The part closes a pulling hydraulic cylinder and guides its rod. Oil stands at up to 210 bar inside; outside there is dust. Count from the barrel's mouth, positive outward. The barrel has a 60 mm bore, a flat end face 116 mm across with six M10 screws on a 96 mm circle, and an O-ring in a recess 2.3 mm deep, out to 69 mm, that needs a flat face over it. The bore's edge in that recess has a 0.5 mm chamfer. The chromed rod measures 31.96 mm. Three bought rings must find room: a U-cup seal 32 x 42 x 7, a composite bush 32 x 36 x 20 and a wiper 32 x 42 x 7. The seal's heel must be backed, with a gap to the rod of no more than 0.2 mm, and the rod must never touch bare steel. We build 1,000 cylinders a year, one gland each.

Pressure acts out to the O-ring: 21 × π/4 × (69² − 32²) = 62 kN, or 10 kN on each of six M10 screws. A 16 mm flange in S355, 116 mm across, takes it.

Everything is round, so the gland is turned. A 4 mm spigot centres it in the barrel: 1.7 mm of it reaches past the O-ring's recess into the bore, and 0.7 mm fits there at full diameter, as the spigot's nose and the bore's edge each lose 0.5 mm to a chamfer. That short fit only has to centre the gland; the flange's face sets it square and the screws hold it. The seal's room opens toward the oil, so the U-cup goes in without being folded into a groove. Behind it comes a land 5 mm long, bored to 32.16 mm: 0.1 mm off the rod, half of what the seal allows. Its edge stays square, as a chamfer would leave the heel unsupported.

The bush and then the wiper go in from outside. Land and bush seat are finished in one holding; any offset between them would use up that 0.1 mm and let the rod rub. The nose outside the flange is 64 mm across, which leaves 11 mm of wall round the wiper and room for the screw heads.

The part in CadQuery (millimetres):

```python
"""Gland."""

import cadquery as cq

PLAY = 0.04
LEAD = 0.5  # lead-in chamfers
CLEAR = {10: 11}

ROD_SEAL, ROD_BUSH = (32, 42, 7), (32, 36, 20)  # the seal goes in from the oil's side; the bush, and the wiper of the seal's sizes, from outside
LAND_Z, LAND_GAP = (3.5, 8.5), 0.1  # the gland's land between seal and bush backs the seal's whole heel; its gap to the rod, of the 0.2 that the seal allows at 250 bar

spigot_r, flange_r, neck_r = (60 - PLAY) / 2, 116 / 2, 64 / 2
seal_r, bush_r = ROD_SEAL[1] / 2, ROD_BUSH[1] / 2
land_r = (ROD_SEAL[0] - PLAY) / 2 + LAND_GAP
bush_end = LAND_Z[1] + ROD_BUSH[2]

outside = [
    (spigot_r - LEAD, -4),
    (spigot_r, -4 + LEAD),
    (spigot_r, 0),
    (flange_r - LEAD, 0),
    (flange_r, LEAD),
    (flange_r, 16 - LEAD),
    (flange_r - LEAD, 16),
    (neck_r, 16),
    (neck_r, 36 - LEAD),
    (neck_r - LEAD, 36),
]
bore = [
    (seal_r + LEAD, -4),
    (seal_r, -4 + LEAD),
    (seal_r, LAND_Z[0]),
    (land_r, LAND_Z[0]),
    (land_r, LAND_Z[1] - LEAD),
    (land_r + LEAD, LAND_Z[1]),
    (bush_r, LAND_Z[1]),
    (bush_r, bush_end - LEAD),
    (bush_r + LEAD, bush_end),
    (seal_r, bush_end),
    (seal_r, 36 - LEAD),
    (seal_r + LEAD, 36),
]

result = (
    cq.Workplane("XZ")
    .polyline(outside + bore[::-1])
    .close()
    .revolve(360, (0, 0), (0, 1))
    .copyWorkplane(cq.Workplane("XY", origin=(0, 0, 16)))
    .polarArray(48, 0, 360, 6)
    .hole(CLEAR[10])
)
```
